Oil leaves a hydraulic motor through this fitting, which also houses a valve that stops oil flowing back. Datum: the motor's port face, z = 0, positive towards the hose.

- Port: SAE J1926-1 size 10, 7/8-14 UNF, thread 20.5 mm deep, O-ring 19.2 × 2.5.
- Hose: male 3/4-14 NPT.
- Valve poppet: 17.92 mm across, 16 long, with a 45° nose that closes on a 12 mm edge; it travels 3 mm.
- Spring keeper: 19.9 mm across, 3 thick, held by a DIN 472 ring 20 × 1.
- Valve parts go in from the hose end.
- A 28.58 mm hexagon stands 37 mm away; it is 28 mm high and already fitted.
- 50 L/min; return pressure up to 10 bar, but 152 bar from the hose side if the supply is reversed and the valve shuts; fertiliser spray outside.
- Make 4,000 a year.

The valve goes in from the hose end, so each bore must be wider than the one below it. From the 12 mm oil hole the fitting opens to 18 mm for the poppet, 20 mm for the keeper, and then the pipe thread's taper bore. All these bores can be turned from one end of a hexagon bar.

The edge of the 12 mm hole, at z = 3, is the valve seat. The step at z = 21 stops the keeper and leaves the poppet its 3 mm of travel. A 21 mm groove behind the keeper takes the ring.

Valve and pipe thread stacked end to end make the body 45 mm long. It therefore stands 17 mm above its neighbour, where a spanner can swing. The 31.75 mm hexagon leaves 2.7 mm outside the pipe thread. With the supply reversed, 152 bar puts a hoop stress of about 84 MPa in that wall, ample against the yield of about 375 MPa of cold-drawn bar. The steel is free-cutting and zinc plated.

CAD program (OpenSCAD, mm):

```openscad
// Tank adapter.

$fn = 96;

UNF_7_8 = 22.23;  // major diameter
NPT_3_4 = [26.44, 24.02];  // major and minor diameter at the mouth
PIPE_TAPER = 1 / 16;
STUD_NECK = 3;

// SAE J1926 -10
REACH = 12.7;
NECK = 19.2;
HEXAGON = 31.75;
LENGTH = 45;

OIL_D = 12;
PIPE_TAP = 15;
PIPE_DRILL = 18.5;
VALVE_D = 18;
VALVE_Z = 3;
POPPET_L = 16;
LIFT = 3;
KEEPER_D = 20;
KEEPER_T = 3;

KEEPER_Z = VALVE_Z - 1 + POPPET_L + LIFT;
KEEPER_GROOVE = [21, KEEPER_Z + KEEPER_T, 1.1];  // DIN 472 ring 20 x 1

eps = 0.01;

// A round body from its half section in [radius, z], filled to the axis.
module solid(corners) {
    rotate_extrude()
        polygon(concat(
            [[0, corners[0][1]]],
            corners,
            [[0, corners[len(corners) - 1][1]]]
        ));
}

// A pipe thread's taper in [radius, z], at these heights over the mouth, where it is d across.
function pipe_cone(d, heights, mouth = 0) =
    [for (h = heights) [(d + h * PIPE_TAPER) / 2, mouth + h]];

// A hexagon on z = 0 with its corners chamfered.
module hexagon(flats, height) {
    r = flats / 2;
    c = flats / 14;
    intersection() {
        cylinder(r = r / cos(30), h = height, $fn = 6);
        solid([[r - 0.3, 0], [r * 1.2, c], [r * 1.2, height - c], [r - 0.3, height]]);
    }
}

// The countersink and taper bore that the pipe thread is cut in.
module pipe_core() {
    mouth_r = NPT_3_4[0] / 2 + 0.2;
    solid(concat(
        [[mouth_r, LENGTH + eps], [mouth_r, LENGTH]],
        pipe_cone(NPT_3_4[1], [-1.7, -PIPE_DRILL], LENGTH)
    ));
}

module stud() {
    r = UNF_7_8 / 2;
    neck = NECK / 2;
    tip = -REACH;
    solid([[r - 1.2, tip], [r, tip + 1.2], [r, -STUD_NECK], [neck, -STUD_NECK], [neck, eps]]);
}

module adapter() {
    difference() {
        union() {
            hexagon(HEXAGON, LENGTH);
            stud();
        }
        pipe_core();
        solid(pipe_cone(NPT_3_4[0], [0, -PIPE_TAP], LENGTH));
        translate([0, 0, -REACH - eps])
            cylinder(d = OIL_D, h = REACH + LENGTH);
    }
}

module valve_bore() {
    solid([
        [KEEPER_D / 2, LENGTH - PIPE_DRILL + eps],
        [KEEPER_D / 2, KEEPER_Z],
        [VALVE_D / 2, KEEPER_Z],
        [VALVE_D / 2, VALVE_Z]
    ]);
    translate([0, 0, KEEPER_GROOVE[1]])
        cylinder(d = KEEPER_GROOVE[0], h = KEEPER_GROOVE[2]);
}

difference() {
    adapter();  // takes 3/4-14 NPT
    valve_bore();  // its check valve stops reverse running
}
```
